A bronze arm that carries welding current is clamped by its 26 mm thick root between an earthed aluminium pad and an earthed steel plate. One insulator is needed on each side of the root, and both should be the same piece: 400 a year for 200 guns. Four M8 screws on a 31 mm square pass through, with a 16 mm pin at their centre; the arm's holes for them are 12.2 mm and 20 mm wide. From the pin, the pad reaches 43 mm forward, 44 mm rearward, 40 mm down and 33 mm up; the steel plate is 52 mm square. The screws clamp with about 18 kN each, and the joint must not work loose under 5.5 kN at every weld. Spatter and water collect here.

The pad is the larger neighbour, so it sets the outline. The sheet stands 3 mm beyond it on all sides, 93 x 79 mm, which keeps spatter from bridging the edge. The same piece then more than covers the 52 mm steel plate on the other side.

Clamping decides the material. Four screws give 72 kN. The arm's holes leave about 1,900 mm² under the steel plate, so the pressure is about 38 MPa. Phenolic laminate takes this pressure, where a softer plastic would creep and let the screws go slack. A thickness of 2 mm insulates the gun's 9 V easily, and a thin sheet settles less than a thick one.

It is milled from sheet, with 4 mm corners. The screw holes are 9 mm and the pin's hole is 16.2 mm. Both clear their parts, so the insulator is pressed but never sheared by a screw or pin.

The model, in OpenSCAD:

```openscad
// Root insulator, drawn in the gun's frame: X runs rearward, Z up, and -Y is the near side.
//
// The pin's centre is at X 323, Z -102. The sheet is drawn from Y 0 to Y 2; in the gun, one lies from Y 13 to Y 15 and one from Y -15 to Y -13.

$fn = 96;

screw_clearance_d = 9;  // M8 clearance hole

root_pin = [323, -102];
root_pin_d = 16;
root_pitch = 31;
root_screws = [for (a = [-1, 1], b = [-1, 1]) root_pin + [a, b] * root_pitch / 2];
insulator_t = 2;

// it stands 3 beyond the earthed pad all round, and leaves no slot for spatter
insulator_min = [277, -145];
insulator_max = [370, -66];
insulator_r = 4;

module rect(low, high, r) {
    translate(low)
        offset(r = r) offset(delta = -r)
            square(high - low);
}

// Sketch plane (X, Z); extrusions run from y toward the near side.
module side(y, thickness) {
    translate([0, y, 0])
        rotate([90, 0, 0])
            linear_extrude(height = thickness)
                children();
}

side(insulator_t, insulator_t)
    difference() {
        rect(insulator_min, insulator_max, insulator_r);

        // screws
        for (at = root_screws)
            translate(at) circle(d = screw_clearance_d);

        // pin
        translate(root_pin) circle(d = root_pin_d + 0.2);
    }
```
